A short flexible tie is wanted between the chain of a dog collar and its rigid buckle, so that the buckle can lie along the neck. It joins two parallel steel bars, each 5.2 mm wide and 2 mm thick, with their centres 35 to 45 mm apart. Both openings are 16 mm wide. The one at the chain is 11 mm long, the one at the buckle only 3.8 mm.

It carries 400 N steadily, must hold 1960 N without parting, as the buckle must, and must let each bar swing 60 degrees either way. Rain, mud and tap water are normal. It will be closed on itself at a sewing bench. Make provision for 80,000 a year.

Black nylon webbing, 15 × 1.5 mm, turns on a plain bar, stands water and leaves half a millimetre at each side of the openings.

It is wound twice round both bars. Four runs then share the pull at each bar, about 100 N apiece, and the friction between layers relieves the thread. At 1960 N each run takes 490 N, about a quarter of the 2000 N or more at which such webbing breaks, and the sewing must hold the ends against as much. The buckle's slot limits the winding: two layers and the gap to the bar take 3.4 mm of its 3.8, so a third turn would not go in.

The loops have a 3 mm inside radius, so the bars can turn in them. With the bars 40.5 mm apart, 23.5 mm of flat, five-layer strap remains in between, about one and a half widths, for the sewing. It is 7.7 mm thick there.

Each strap takes about 245 mm of webbing. It is cut hot, which seals the ends against fraying.

The model, in CadQuery:

```python
"""Strap."""

from math import asin, atan2, cos, degrees, hypot, radians, sin, sqrt
import cadquery as cq

WEB_W, WEB_T, LAYER_GAP, STRAP_SPAN = 15, 1.5, 0.04, 40.5
LOOP_R, NECK_R, LOOP_NECK = 3, 4, 8.5


def crossing(dx, dy, radii):
    """Angle and length of the straight between two opposite bends, dx and dy apart."""
    return degrees(asin(radii / hypot(dx, dy)) - atan2(dy, dx)), sqrt(dx**2 + dy**2 - radii**2)


def bend(line, heading, radius, angle):
    chord, direction = 2 * radius * sin(radians(abs(angle) / 2)), radians(heading + angle / 2)
    return line.tangentArcPoint((chord * cos(direction), chord * sin(direction)))


def strap_line():
    """The webbing's middle line, wound twice round the chain's bar, at the origin, and the buckle's."""
    r, layer, sewn = LOOP_R + WEB_T / 2, WEB_T + LAYER_GAP, STRAP_SPAN - 2 * LOOP_NECK
    first, other = (crossing(LOOP_NECK, NECK_R + y, r + NECK_R) for y in (0, layer))
    line = cq.Workplane("XY").moveTo(STRAP_SPAN - LOOP_NECK, 0).lineTo(LOOP_NECK, 0)
    heading = 180
    for out in (0, layer):
        for (in_angle, in_run), (out_angle, out_run) in ((first, other), (other, other)):
            for radius, angle, length in (
                (NECK_R - out, in_angle, in_run),
                (r + out, -180 - in_angle - out_angle, out_run),
                (NECK_R - out, out_angle, sewn),
            ):
                line = bend(line, heading, radius, angle)
                heading += angle
                line = line.polarLine(length, heading)
    return line


# five layers between the loops
result = (
    cq.Workplane(cq.Plane(origin=(STRAP_SPAN - LOOP_NECK, 0, 0), xDir=(0, 0, 1), normal=(-1, 0, 0)))
    .rect(WEB_W, WEB_T)
    .sweep(strap_line(), transition="transformed")
)
```
